A reception robot needs a smooth, egg-shaped head with a dark visor and no visible joint. It is a cover only, but a guest may push it with 45 N. Make 200 a year without a steel mould.

Measure from the neck joint, upward and from the neck's axis. The neck below is 84 mm across. An aluminium collar, 79.7 mm in diameter and 11 high, is bonded into the head from below and carries it.

The visor is a tinted sheet 2 mm thick, bent to the head's own curve, about 148 wide and 100 high. It reaches from 61 to 161 above the joint and should lie slightly below the surface. Behind it, 52 ahead of the axis and 124 up, stands a lamp board of 100 x 40 mm that is fitted and serviced from the front.

Keep within 200 wide, 210 deep and 260 high.

An egg without a seam is a hollow moulding, so I have it rotomoulded from PA6 with a 3 mm wall. The tool costs little, and the closed shape is stiff enough for the push. The head is 176 mm wide, 189 deep and 238 high.

The visor's seat is part of the moulding. It is a recess 2.8 mm deep: 2 for the sheet, 0.2 for the tape that holds it, and 0.6 so the visor's edge lies below the surface and can't be caught. The wall follows the recess inward and keeps its thickness.

After moulding, a window is milled inside that seat. A ledge 6 mm wide remains all round for the tape, and the lamp board still passes through.

The neck is milled open too and bored to 80 mm, 11 deep, because a rotomoulded inside is too rough for a fit. In the 84 mm neck that leaves a wall of 2 mm, backed by the aluminium collar bonded into it.

The model, in CadQuery:

```python
"""Head. The neck joint lies at z = 322 (NECK_H), the neck's axis is z, and the face looks toward -y."""

import math
import cadquery as cq

WALL = 3
BOND = 0.2
NECK_H = 322
HEAD = [(319, 42, 42, 42), (336, 42, 43, 42), (345, 45, 54, 44), (356, 52, 67, 49), (375, 64, 77, 60), (400, 76, 84, 75), (430, 85, 89, 89), (468, 88, 92, 97)]
CROWN = 92
VISOR = [(0, 474, 130), (83, 490, 24), (66, 422, 78), (0, 372, 40)]  # half outline (x, height, radius)
VISOR_T = 2
VISOR_SUNK = 0.6
VISOR_SEAT, VISOR_LEDGE = VISOR_SUNK + VISOR_T + BOND, 6  # it lies on foam tape in a moulded recess
SPIGOT_COLLAR = 11
NECK_BORE = 80  # routed in the head; the aluminium collar stops on its floor


def rounded(corners):
    """An outline with these corners (u, v, radius), from the end of the first corner's arc onward."""
    points, arcs, edges = [cq.Vector(*c[:2]) for c in corners], [], []
    for k, (_, _, radius) in enumerate(corners):
        here = points[k]
        back, on = (points[k - 1] - here).normalized(), (points[(k + 1) % len(points)] - here).normalized()
        half = back.getAngle(on) / 2
        arcs.append((
            here + back * (radius / math.tan(half)),
            here + (back + on).normalized() * (radius * (1 / math.sin(half) - 1)),
            here + on * (radius / math.tan(half)),
        ))
    assert all((arcs[k][0] - arcs[k - 1][2]).dot(points[k] - points[k - 1]) > 0 for k in range(len(arcs))), f"two radii run into each other: {corners}"
    for last, arc in zip(arcs, arcs[1:] + arcs[:1]):
        edges += [cq.Edge.makeLine(last[2], arc[0]), cq.Edge.makeThreePointArc(*arc)]
    return cq.Wire.assembleEdges(edges)


def both_sides(half):
    """The corners of an outline that is symmetric about u = 0, from those of its right half."""
    return list(half) + [(-c[0], *c[1:]) for c in reversed(half) if c[0]]


def grown(corners, by):
    """The corners of the outline that runs so far outside this one."""
    points, out = [cq.Vector(*c[:2]) for c in corners], []
    sense = math.copysign(1, sum(a.cross(b).z for a, b in zip(points, points[1:] + points[:1])))
    for k, corner in enumerate(corners):
        come, go = (points[k] - points[k - 1]).normalized(), (points[(k + 1) % len(points)] - points[k]).normalized()
        moved = points[k] + (come + go).cross(cq.Vector(0, 0, sense)) * (by / (1 + come.dot(go)))
        out.append((moved.x, moved.y, corner[2] + by * math.copysign(1, come.cross(go).z * sense)))
    return out


def even(rows, count):
    """So many rows at even steps, on curves that pass through the given ones and never overshoot them."""
    steps = [math.dist(a[:4], b[:4]) ** 0.8 for a, b in zip(rows, rows[1:])]
    rates = [[(v - u) / h for u, v in zip(a, b)] for a, b, h in zip(rows, rows[1:], steps)]
    slopes = [rates[0], *([2 * p * q / (p + q) if p * q > 0 else 0 for p, q in zip(a, b)] for a, b in zip(rates, rates[1:])), rates[-1]]
    out = []
    for i in range(count):
        s, k = i * sum(steps) / (count - 1), 0
        while k < len(steps) - 1 and s > steps[k]:
            s, k = s - steps[k], k + 1
        t, h = s / steps[k], steps[k]
        out.append([(1 + 2 * t) * (1 - t) ** 2 * a + t * (1 - t) ** 2 * h * p + t * t * (3 - 2 * t) * b + t * t * (t - 1) * h * q for a, b, p, q in zip(rows[k], rows[k + 1], slopes[k], slopes[k + 1])])
    return out


def arch(half, depth, count):
    """Points (across, deep) of half a section, from side to side."""
    angles = [math.pi * k / (count - 1) for k in range(count)]
    return [(half * math.cos(a), depth * abs(math.sin(a))) for a in angles]


def sunk(sections, under):
    """The sections' points so far below the skin; the first and the last section stay flat."""
    out, last = [], len(sections) - 1
    for i, points in enumerate(sections):
        count, middle, moved = len(points), sum(points, cq.Vector()) / len(points), []
        for k, point in enumerate(points):
            round_about = points[(k + 1) % count] - points[k - 1]
            normal = (sections[min(i + 1, last)][k] - sections[max(i - 1, 0)][k]).cross(round_about).normalized()
            moved.append(point - normal * (math.copysign(1, normal.dot(point - middle)) * under))
        if i in (0, last):
            square, centre = (points[0] - middle).cross(points[count // 4] - middle).normalized(), sum(moved, cq.Vector()) / count
            moved = [p - square * (p - centre).dot(square) for p in moved]
        out.append(moved)
    return out


def slope(points, k):
    """How far a closed curve through the points advances for each of them, at this one."""
    before2, before, after, after2 = (points[(k + d) % len(points)] for d in (-2, -1, 1, 2))
    return ((after - before) * 8 - after2 + before2) / 12


def whole_body(rings, under=0.0):
    """The solid through these closed sections, or the one so far below its skin."""
    wires = []
    for points in sunk(rings, under):
        count, span = len(points), len(points) // 4
        wires.append(cq.Wire.assembleEdges([
            cq.Edge.makeSpline((points + points)[k:k + span + 1], tangents=[slope(points, k), slope(points, k + span)], parameters=list(range(span + 1)), scale=False)
            for k in range(0, count, span)
        ]))
    return cq.Solid.makeLoft(wires)


def domed(ring, way):
    """Sections that close a moulding beyond this one, as far as way reaches; the last of them comes first."""
    middle = sum(ring, cq.Vector()) / len(ring)
    return [[middle + (p - middle) * (1 - (1 - math.cos(math.radians(a))) * way.Length / (p - middle).Length) + way * math.sin(math.radians(a)) for p in ring] for a in (82, 55, 28)]


FRONT = cq.Vector(0, -1, 0)
BACK = cq.Vector(0, 1, 0)
DOWN = cq.Vector(0, 0, -1)
DOME = 12  # the closed lower end of the moulding, which is routed off


def head_rings():
    brow, *sizes = HEAD[-1]
    crown = [(brow + CROWN * math.sin(math.radians(a)), *(s * math.cos(math.radians(a)) for s in sizes)) for a in (15, 30, 45, 60, 74, 87)]
    rings = [[cq.Vector(x, y, h) for x, y in arch(half, back, 13)[:-1]] + [cq.Vector(-x, -y, h) for x, y in arch(half, front, 13)[:-1]] for h, half, front, back in even(HEAD + crown, 38)]
    return [ring[1:] + ring[:1] for ring in domed(rings[0], DOWN * DOME) + rings]


def head_body(under=0.0):
    return whole_body(head_rings(), under)


def hit(shape, start, way):
    """Where a line from start first meets the shape, and the outward normal there."""
    inside = cq.Edge.makeLine(start, start + way * 200).intersect(shape)
    point = min((v.Center() for v in inside.Vertices()), key=lambda p: (p - start).Length)
    normal = shape.facesIntersectedByLine(start, way)[0].normalAt(point)
    return point, normal if normal.dot(way) < 0 else normal * -1


def visor_outline(by=0.0):
    """The visor's outline in the XZ plane."""
    return rounded(grown(both_sides(VISOR), by)).moved(cq.Location(cq.Plane.named("XZ")))


def visor_seats(count=60):
    """Points round the visor's seat, each with the skin's normal and the way out of the outline."""
    rim, body = visor_outline(), head_body(VISOR_SEAT)
    seats = [hit(body, rim.positionAt(k / count) + FRONT * 200, BACK) for k in range(count)]
    middle, out = sum((point for point, _ in seats), cq.Vector()) / count, []
    for k, (point, normal) in enumerate(seats):
        way = normal.cross(seats[(k + 1) % count][0] - seats[k - 1][0]).normalized()
        out.append((point, normal, way * math.copysign(1, way.dot(point - middle))))
    return out


def visor_bevel(seats, under):
    """The room inside the 45 degree bevel round the visor's seat, or inside its like so far below the skin."""
    low, high = (
        [point + way * (up + under * math.tan(math.pi / 8)) + normal * (up - under) for point, normal, way in seats]
        for up in (-1, VISOR_SEAT + 1)
    )
    rings = [[cq.Vector(p.x, -20, p.z) for p in low], low, high, [cq.Vector(p.x, -120, p.z) for p in high]]
    wires = [cq.Wire.assembleEdges([cq.Edge.makeSpline(ring, periodic=True, parameters=list(range(len(ring) + 1)))]) for ring in rings]
    return cq.Solid.makeLoft(wires, True)


def head_moulding(seats, under=0.0):
    """The head with the visor's recess, so far below its skin."""
    recess = cq.Workplane(obj=visor_bevel(seats, under)).cut(cq.Workplane(obj=head_body(VISOR_SEAT + under)))
    return cq.Workplane(obj=head_body(under)).cut(recess)


seats = visor_seats()
below = cq.Workplane("XY", origin=(0, 0, NECK_H + BOND)).rect(300, 300).extrude(-50)
window = cq.Solid.extrudeLinear(visor_outline(-VISOR_LEDGE), [], FRONT * 200)
bore = cq.Workplane("XY", origin=(0, 0, NECK_H)).circle(NECK_BORE / 2).extrude(SPIGOT_COLLAR)

result = (
    head_moulding(seats)
    .cut(head_moulding(seats, WALL))
    .cut(below)
    .cut(cq.Workplane(obj=window))
    .cut(bore)
)
```
